Two opposed fingers on a robot's gripper hold bottles and cups of up to 5 kg. Each hangs on two 4 mm steel pins and must turn freely on them. Seen from the first pin, the second lies 15.5 mm outward and 12 mm back toward the palm. The cranks that hold the pins run 9.5 mm either side of the finger's middle plane.

With the gripper shut, the first pin is 13.5 mm from the plane in which the two fingers meet. A bonded rubber pad, 2 mm thick and 17.6 × 34 mm, covers the gripping side from 14 to 48 mm ahead of the pin. The pad presses with up to 137 N at rated force. The fingers must reach between bottles that stand close together. Both are to be the same piece, 600 a year.

Reaching between bottles asks for a thin tip, and the grip asks for depth near the pins. The finger therefore tapers from about 15 mm to 5 mm over its last 32 mm. With 137 N at the pad's far end, the start of the taper sees 137 × 30 = 4,100 N mm, or 4,100 / 745 = 5.5 MPa, and no section of the taper sees more than about 6.

It is a constant profile, milled from 6061-T6 plate. The thickness of 18.6 mm leaves 0.2 mm to the crank on each side, so the finger is guided without rubbing hard.

The gripping face lies 11.5 mm from the first pin, and the 2 mm pad brings it to the 13.5 mm at which the fingers meet. The pin holes are 4.05 mm for a running fit. The corners near the pins are rounded to 5 mm. The profile is symmetrical through its thickness, so the same piece turned round makes the other finger.

The part in CadQuery (millimetres):

```python
"""Finger."""

import cadquery as cq

KNUCKLE = cq.Vector(13.5, 0, 114)
FOLLOWER = cq.Vector(15.5, 0, -12)  # from the first pin to the second
FINGER_HALF = 9.3
PIVOT_HOLE = 4.05
PAD_T, PAD_Z = 2, (14, 48)

face = PAD_T - KNUCKLE.x
side = cq.Workplane("XZ", origin=(0, FINGER_HALF, 0))

pivots = (
    side.pushPoints([(0, 0), (FOLLOWER.x, FOLLOWER.z)])
    .circle(PIVOT_HOLE / 2)
    .extrude(2 * FINGER_HALF)
)

finger = (
    side.polyline([(face, PAD_Z[1] + 2), (face, 4), (13, -20), (24, -13), (4, 18), (face + 5, PAD_Z[1] + 2)])
    .close()
    .extrude(2 * FINGER_HALF)
    .edges("|Y")
    .filter(lambda e: e.Center().z < PAD_Z[1])
    .fillet(5)
    .cut(pivots)
)

result = finger
```
